A driverless truck carries its lidars in a sensor head on the roof of its control box. The front of that head needs a foot; the rear has its own stays. One per truck, 200 a year.

Datum: the roof's top, at the centre of its 26 mm cable hole.
- The roof is 2 mm sheet steel, and can be reached from inside the box.
- The head's two side plates, 3 mm thick, stand 118 apart inside. Their lower edges are 8 above the roof, from 80 in front to 50 behind. At the rear end they are only 36 high above the roof.
- The lidars' leads rise through the hole.

The head weighs about 7 kg, its centre some 140 up. Take jolts of 5 g sideways. If the foot works loose, the lidars lose their aim.

A jolt gives 7 x 5 x 9.81 = 343 N, and 48 N m at the roof. Neither is much, but thin sheet would hold a thread badly, and a loose foot spoils the aim.

So the foot is a channel bent from 5 mm S235: its web lies on the roof and its walls fit inside the side plates, 118 over the outsides. Five millimetres give an M5 thread six turns, and every screw can go straight into the foot without nuts.

Four screws come up through the roof, 72 apart across. The jolt pulls on one pair with 48 / 0.072 = 670 N. Two more on each side come in through the side plates, 22 above the roof.

The channel is 100 long, centred on the cable hole. Its walls are 34 high, so they stay below the plates' low rear end. A 25 mm hole in the web takes a snap-in bush, which keeps the leads off the edges.

The model, in build123d:

```python
"""Head foot. z = 0 is the roof's top, and y runs to the rear from 75 in front of the cable hole's centre. The side screws' heights are from the floor, 1800 below the roof's top."""

from build123d import *

SIDES = (-1, 1)
UP = (0, 0, 1)
RIGHT = (1, 0, 0)
BACK = (0, 1, 0)
POST_TOP = 1800
POST_PORT = 25
MAST_HALF = 62
MAST_T = 3
MAST_FOOT_Y, MAST_FOOT_SCREWS, MAST_SIDE_SCREWS = (25, 125), [(x, y) for x in (-36, 36) for y in (42, 108)], [(48, 1822), (100, 1822)]
MAST_CABLE = (0, 75)


def at(x, y, z, way=UP, across=None):
    """The place whose z axis points along way."""
    return Plane((x, y, z), x_dir=across or (BACK if abs(Vector(way).X) > 0.9 else RIGHT), z_dir=way).location


def outline(*corners):
    """A face through (x, y) corners; a third number rounds that corner."""
    with BuildSketch() as sketch:
        Polygon(*[c[:2] for c in corners], align=None)
        for c in corners:
            if len(c) > 2 and c[2]:
                fillet(sketch.vertices().sort_by_distance((c[0], c[1], 0))[0], c[2])
    return sketch.sketch


def folded(path, t, r):
    """Section of a sheet: path is its outer face, the metal lies on the left, r is the inner bend radius."""
    ways = [(Vector(*b) - Vector(*a)).normalized() for a, b in zip(path, path[1:])]
    outer, inner = [], []
    for k, p in enumerate(path):
        a, b = ways[max(k - 1, 0)], ways[min(k, len(ways) - 1)]
        q = Vector(*p) + Vector(-a.Y - b.Y, a.X + b.X) * (t / (1 + a.dot(b)))
        bend = 0 < k < len(ways)
        outer.append((*p, bend * (r + t)))
        inner.append((q.X, q.Y, bend * r))
    return outline(*outer, *reversed(inner))


def bores(d, depth, *places):
    """Flat-bottomed holes, each from its place inward."""
    with Locations(*places):
        Cylinder(d / 2, depth, align=(Align.CENTER, Align.CENTER, Align.MAX), mode=Mode.SUBTRACT)


half, (front, back) = MAST_HALF - MAST_T, MAST_FOOT_Y
with BuildPart() as foot:
    extrude(Plane.XZ.offset(-back) * folded([(-half, 34), (-half, 0), (half, 0), (half, 34)], 5, 5), back - front)
    bores(5, 5, *[at(x, y, 5) for x, y in MAST_FOOT_SCREWS])
    bores(POST_PORT, 5, at(*MAST_CABLE, 5))
    bores(5, 5, *[at(s * half, y, z - POST_TOP, (s, 0, 0)) for s in SIDES for y, z in MAST_SIDE_SCREWS])

result = foot.part
```
